- Closes the back of a vacuum oven's control column and carries its gas ports, breaker and mains cord.
- In mm: x from the cabinet's left side, y from the column's face, z from the underside.
- Back face y 490, right side x 840, height 655. The service opening ends at y 463, between 20 mm sill and lintel; the rear opening ends at x 652.
- Back cover: M4, x 661, z 49, 334, 619.
- The chamber enters from behind, with 24 mm stubs to x 670 at z 300, 369, 524, and 6 mm pockets to x 668 at z 99.5, 568.5.
- Ports with 25 mm fittings: x 780, z 205 and 319; plate screws M4, 50 × 180 round z 262.
- Breaker 35.6 wide: x 752, z 98, terminals 66 apart vertically; bracket M4, x 704, z 78, 118; cover M4, z 46, 150.
- Cord gland M20: x 805, z 43.
- 500 a year.

The difficulty is at the left edge. The back cover needs a lip there to screw to, yet the chamber's stubs and sensor pockets reach beyond that lip and must pass it on the way in. So I notch the lip only where they pass: 32 mm high for the 24 mm stubs and 14 mm for the 6 mm pockets, 4 mm clear above and below. The notches run to x 672.8, 2.8 mm past the stub ends. The metal that remains holds three nuts, and the cover later hides the gaps.

The ports go in from outside with their fittings already on, through 34 mm holes that their plate then covers. A 40 × 84 mm hatch lets the breaker's front through and a screwdriver reach terminals 66 mm apart.

The part is 1.2 mm steel DC01, laser-cut and folded, then coated with the welded cabinet. On the right it turns 27 mm forward and 15 mm in, as a stiff post beside the service opening.

The model, in CadQuery:

```python
"""Rear wall. Back of the control column, and the rear post. Its holes are placed by their height over the room's floor, BASE_Z below the wall's underside at z = 0"""

import cadquery as cq

CAB_W, OVEN_W, CAB_H, BASE_Z = 840, 674, 655, 82
FRONT_Y, BACK_Y = -102, 490
MID_Z = 416
SKIN = 1.2
SEAM = 0.2
POST_W = 27
SILL_H = 20
RETURN_W = 15
BACK_LIP = 22
COVER_SCREWS = [(x, MID_Z + dz) for x in (13, OVEN_W - 13) for dz in (-285, 0, 285)]
CHAMBER = 457
WALL = 3
AIR_GAP = 15
OUTER = CHAMBER / 2 + WALL
MOUTH_Y = FRONT_Y + SKIN + AIR_GAP
POCKET_D = 6
POCKET_Y = 276
VALVE_Z = (451, 337)  # vacuum, vent
STUB_Y = 356
TOP_STUB_Z = 606
VENT_RISE = 45
STUBS = [(STUB_Y, z) for z in (VALVE_Z[0], VALVE_Z[1] + VENT_RISE, TOP_STUB_Z)]
PORT_X = 780
PORT_DROP = 50
PORT_Z = [z - PORT_DROP for z in VALVE_Z]
PORT_SCREWS = (50, 180)
PROBE_AT, BULB_AT = [(MOUTH_Y + POCKET_Y, MID_Z + s * (OUTER + POCKET_D / 2)) for s in (1, -1)]  # on the roof, and under the floor
BREAKER_AT = (752, 180)
BRACKET_SCREW_X = -48
BRACKET_SCREWS = 40
BREAKER_HATCH = (40, 84)
BREAKER_COVER_SCREWS = 104
CORD_AT = (805, 125)
CLEAR = {3: 3.4, 4: 4.5, 5: 5.5, 6: 6.6, 8: 9}
CLINCH_HOLE = {3: 4.2, 4: 5.4, 6: 8.7}


def bores(diameter, points):
    """Round holes through the wall, at points of its back."""
    return face.pushPoints(points).circle(diameter / 2).extrude(SKIN)


def slab(width, height, radius, points):
    """Rectangles with round corners through the wall, at points of its back."""
    return face.pushPoints(points).rect(width, height).extrude(SKIN).edges("|Y").fillet(radius)


def grid(width, height, centre=(0, 0)):
    """The four corners of a rectangle."""
    return [(centre[0] + a * width / 2, centre[1] + b * height / 2) for b in (-1, 1) for a in (-1, 1)]


def spaced(count, pitch):
    """Places in a row, about its middle."""
    return [(k - (count - 1) / 2) * pitch for k in range(count)]


PORT_MID = sum(PORT_Z) / 2
PORT_HOLES = grid(*PORT_SCREWS, (PORT_X, PORT_MID))
BRACKET_HOLES = [(BREAKER_AT[0] + BRACKET_SCREW_X, BREAKER_AT[1] + s * BRACKET_SCREWS / 2) for s in (-1, 1)]
HATCH_HOLES = [(BREAKER_AT[0], BREAKER_AT[1] + z) for z in spaced(2, BREAKER_COVER_SCREWS)]

face = cq.Workplane("XZ", origin=(0, BACK_Y, -BASE_Z))

# bent sheet: the wall, the post and its return
part = (
    cq.Workplane("XY")
    .polyline([
        (CAB_W - RETURN_W, BACK_Y - POST_W),
        (CAB_W, BACK_Y - POST_W),
        (CAB_W, BACK_Y),
        (OVEN_W - BACK_LIP, BACK_Y),
        (OVEN_W - BACK_LIP, BACK_Y - SKIN),
        (CAB_W - SKIN, BACK_Y - SKIN),
        (CAB_W - SKIN, BACK_Y - POST_W + SKIN),
        (CAB_W - RETURN_W, BACK_Y - POST_W + SKIN),
    ])
    .close()
    .extrude(CAB_H)
    .edges("|Z").edges(">>X[-2]").fillet(SKIN)  # inside of the bends
    .edges("|Z").edges(">X").fillet(2 * SKIN)  # outside of the bends
)

# the return stops short of the sills
for z in (0, CAB_H - SILL_H - SEAM):
    part = part.cut(
        cq.Workplane("XY", origin=(CAB_W - RETURN_W, BACK_Y - POST_W, z))
        .box(RETURN_W, 2 * SKIN, SILL_H + SEAM, centered=False)
    )

part = (
    part
    .cut(bores(CLINCH_HOLE[4], COVER_SCREWS))
    .cut(slab(2 * (BACK_LIP - SKIN), 32, 3, [(OVEN_W - BACK_LIP, z) for _, z in STUBS]))  # the stubs pass as the chamber slides in
    .cut(slab(2 * (BACK_LIP - SKIN), 14, 3, [(OVEN_W - BACK_LIP, z) for _, z in (PROBE_AT, BULB_AT)]))  # and so do the sensor pockets
    .cut(bores(34, [(PORT_X, z) for z in PORT_Z]))
    .cut(bores(CLINCH_HOLE[4], PORT_HOLES + HATCH_HOLES))
    .cut(slab(*BREAKER_HATCH, 3, [BREAKER_AT]))  # a screwdriver reaches the breaker's terminals
    .cut(bores(CLEAR[4], BRACKET_HOLES))
    .cut(bores(20.5, [CORD_AT]))
)

result = part
```
